Two of these rods in each air slide carry piston force to an end plate, so 12,000 are needed a year. Measured from the rod's front end, a coupling seats at 0 and its M2.5 screw enters 4.45 mm; the piston stack seats at 27.5 mm and its M2.5 stud enters 4.4 mm. The rod slides 10 mm in a reamed 4 mm bearing and through a 4 mm lip seal, which comes no closer than 3 mm to the front end. The seal is already in its cover when that is pushed over the rod from the front. Each rod pushes with 35 N, pulls with 26 N and takes 76 N when the return stop is hit, in filtered but not always dry air. The coupling screw has to be tightened with the rod already installed.

Stainless 303 resists damp air without a plating that could wear at the seal. The rod is sawn from bar, tapped at both ends and ground centreless to 3.95 mm, which gives 0.05 mm of play in the bearing.

The threads settle the diameter, not the load. At the chamfered ends the wall round an M2.5 thread is 0.52 mm and the section 5 mm², so 76 N makes only 15 MPa. Both threads are 5.5 mm deep, about 1 mm more than the screws use.

The front end has a slim taper, 0.8 mm long and 0.2 mm deep, that leads the lip seal on without cutting it. I leave out spanner flats. A split clamp can grip the front 3 mm while the coupling screw is turned, and any mark it leaves stays clear of the seal.

The part in CadQuery (millimetres):

```python
"""Rod. Its front 3 mm never reach the seal: a split clamp grips it there while the joint screw is turned."""

from math import radians, tan
import cadquery as cq

FINE_EDGE = 0.2
FIT = 0.05  # play of a turned or ground piece in a reamed or bored hole, taken off the shaft
DRILL_POINT = 140
PITCH = {2: 0.4, 2.5: 0.45, 3: 0.5, 4: 0.7, 5: 0.8, 8: 1}  # ISO metric; M8 is the fine thread
ROD_D, ROD_LENGTH = 4, 27.5
ROD_M = 2.5
ROD_THREAD = 5.5
ROD_HOLE_DEPTH = 6.5
ROD_TAPER = 0.8  # leads the rod seal on


def tapped(m, thread, depth, point=DRILL_POINT):
    """The room of a tapped hole along -z; it is blind, and the core drill runs on to depth."""
    core = (m - PITCH[m]) / 2
    return (
        cq.Workplane("XZ")
        .polyline([
            (0, 0),
            (m / 2, 0),
            (m / 2, -thread),
            (core, -thread),
            (core, -depth),
            (0, -depth - core / tan(radians(point / 2))),
        ])
        .close()
        .revolve(360, (0, 0), (0, 1))
    )


radius = (ROD_D - FIT) / 2
rod = (
    cq.Workplane("XZ")
    .polyline([
        (0, 0),
        (radius - FINE_EDGE, 0),
        (radius, ROD_TAPER),
        (radius, ROD_LENGTH - FINE_EDGE),
        (radius - FINE_EDGE, ROD_LENGTH),
        (0, ROD_LENGTH),
    ])
    .close()
    .revolve(360, (0, 0), (0, 1))
)

hole = tapped(ROD_M, ROD_THREAD, ROD_HOLE_DEPTH)
result = rod.cut(hole.mirror("XY")).cut(hole.translate((0, 0, ROD_LENGTH)))
```
